- Magnet body of a spring-applied 24 V holding brake: its coil must pull a steel plate back against six springs. Datum: the housing wall it sits on, z toward the plate, mm.
- Housing: flat wall, 65 across; bore 35 H6 behind it, its mouth chamfered 0.4; three M3 screws on a 54 circle at 105°, 225°, 345° (all angles anticlockwise from +x, seen from the wall's side), entering by 5.
- Bearing in that bore: outer ring from z -3.5. The body limits its forward travel but must never seat on it; inner ring and seal, up to 30 across, stay free.
- Shaft: 19.4 across.
- Coil: 34.2 inside, 46.8 outside, 12.5 long.
- Its socket: 6 wide, 4.8 along z, middle at z 11, opening toward -x.
- Plate: 64 across, face at z 19.2 when braked; travel 0.2.
- Springs: 5.5 across, 41 N each at a length of 12.2.
- Three M3 screws at 0°, 120°, 240° on a 56 circle hold the plates, entering the body by 4.2.
- 20,000 a year.

The body is the magnet's iron path, so it is mild steel, turned from bar, with its pole faces ground and the whole zinc plated.

It is 64 mm across and 19 high, which leaves the 0.2 mm gap to the plate. The coil's groove runs from 33 to 48 mm and is 14.5 deep. The floor left is 4.5 mm thick. At the inner pole it offers π x 33 x 4.5 = 467 mm² to the flux, close to that pole's own 509 mm².

The springs sit in the outer pole, in pockets 5.8 mm across with 1.1 mm of wall on either side. With 12 mm of depth plus the gap, they work at 12.2 mm.

At the back, a 34.95 mm pilot centres the body in the bearing's bore. It is 3.35 mm long, so it stops 0.15 short of the outer ring and the body always seats on the wall. A recess frees the inner ring. The socket drops into a slot 6.1 mm wide, open to the pole face.

CAD program (CadQuery, mm):

```python
"""Brake body.

z runs from the motor's mounting face to the rear, against the brief's z: the housing wall lies at z = 115, the pole faces at z = 96.
"""

from math import cos, radians, sin, tan
import cadquery as cq

ROOT_R = 0.4
PITCH = {2.5: 0.45, 3: 0.5, 4: 0.7, 6: 1, 8: 1, 10: 1}
REAR_BEARING = (15, 35, 11)  # 6202
WALL_Z = 115
REAR_BEARING_Z = 118.5
REAR_OPENING = 30
COIL_SOCKET = (6, 4.8, 8, 4)
BRAKE_D = 64
BRAKE_BORE = 21
BRAKE_H = 19
POLE_Z = WALL_Z - BRAKE_H
BEARING_ROOM = 0.15  # the body seats on the wall before its pilot meets the bearing; a spring at the shaft's other bearing keeps this one to the rear
BRAKE_PILOT = (REAR_BEARING[1] - 0.05, REAR_BEARING_Z - WALL_Z - BEARING_ROOM)  # its end stops the outer ring when the shaft is pulled
PILOT_RECESS = (REAR_OPENING, 1)  # clears the inner ring and the seal
COIL_GROOVE = (33, 48, 14.5)
SPACER_CIRCLE = 56
SPACER_TAP = 6.5
SPRING_CIRCLE = 56
SPRINGS = 6
SPRING_ANGLE = 30
SPRING_POCKET = (5.8, 12)
MOUNT_CIRCLE = 54
MOUNT_ANGLE = 105
MOUNT_TAP = 7.5
SOCKET_SLOT = COIL_SOCKET[0] + 0.1  # through the outer pole, open to its face
BRAKE_BOX_Z = 108
SIGNAL_HOLE = (-4, 8)  # the housing's hole for the coil's wires: along z from BRAKE_BOX_Z, diameter


def polar(circle, count, start=0):
    return [(circle / 2 * cos(radians(start + k * 360 / count)), circle / 2 * sin(radians(start + k * 360 / count))) for k in range(count)]


def drilled(thread, depth, run_out=3):
    """Depth of the hole for a thread of that depth; the run-out is in pitches."""
    return depth + run_out * PITCH[thread]


def tapped_hole(thread, depth, run_out=3):
    """A blind tapped hole that opens at z = 0 and runs toward -z."""
    core, floor = thread - PITCH[thread], -drilled(thread, depth, run_out)
    return (
        cq.Workplane("XZ")
        .polyline([(0, 0), (thread / 2, 0), (thread / 2, -depth), (core / 2, -depth), (core / 2, floor), (0, floor - core / 2 * tan(radians(31)))])
        .close()
        .revolve(360, (0, 0, 0), (0, 1, 0))
    )


MOUNTS = polar(MOUNT_CIRCLE, 3, MOUNT_ANGLE)
SPACERS = polar(SPACER_CIRCLE, 3)
SPRING_SEATS = polar(SPRING_CIRCLE, SPRINGS, SPRING_ANGLE)
BRAKE_LEAD_Z = BRAKE_BOX_Z + SIGNAL_HOLE[0]
PILOT_Z = WALL_Z + BRAKE_PILOT[1]
SLOT_END = BRAKE_LEAD_Z + COIL_SOCKET[1] / 2


def socket_slot(start):
    """The slot in the outer pole, from the station start to its floor."""
    return (
        cq.Workplane("XY", origin=(-sum(COIL_GROOVE[:2]) / 4 - BRAKE_D / 4, 0, start))
        .rect(BRAKE_D / 2, SOCKET_SLOT)
        .extrude(SLOT_END - start)
    )


body = (
    cq.Workplane("XZ")
    .moveTo(BRAKE_BORE / 2, POLE_Z)
    .lineTo(BRAKE_BORE / 2, PILOT_Z - PILOT_RECESS[1])
    .lineTo(PILOT_RECESS[0] / 2 - PILOT_RECESS[1], PILOT_Z - PILOT_RECESS[1])
    .lineTo(PILOT_RECESS[0] / 2, PILOT_Z)
    .lineTo(BRAKE_PILOT[0] / 2 - 0.3, PILOT_Z)
    .lineTo(BRAKE_PILOT[0] / 2, PILOT_Z - 0.3)
    .lineTo(BRAKE_PILOT[0] / 2, WALL_Z + ROOT_R)
    .tangentArcPoint((ROOT_R, -ROOT_R))
    .lineTo(BRAKE_D / 2 - 0.5, WALL_Z)
    .lineTo(BRAKE_D / 2, WALL_Z - 0.5)
    .lineTo(BRAKE_D / 2, POLE_Z + 0.3)
    .lineTo(BRAKE_D / 2 - 0.3, POLE_Z)
    .close()
    .revolve(360, (0, 0, 0), (0, 1, 0))
)

pole_face = cq.Workplane("XY", origin=(0, 0, POLE_Z))
body = body.cut(pole_face.circle(COIL_GROOVE[1] / 2).circle(COIL_GROOVE[0] / 2).extrude(COIL_GROOVE[2]))
body = body.cut(pole_face.pushPoints(SPRING_SEATS).circle(SPRING_POCKET[0] / 2).extrude(SPRING_POCKET[1]))

spacer_hole = tapped_hole(3, SPACER_TAP).rotate((0, 0, 0), (1, 0, 0), 180)
for x, y in SPACERS:
    body = body.cut(spacer_hole.translate((x, y, POLE_Z)))

mount_hole = tapped_hole(3, MOUNT_TAP)
for x, y in MOUNTS:
    body = body.cut(mount_hole.translate((x, y, WALL_Z)))

result = body.cut(socket_slot(POLE_Z))
```
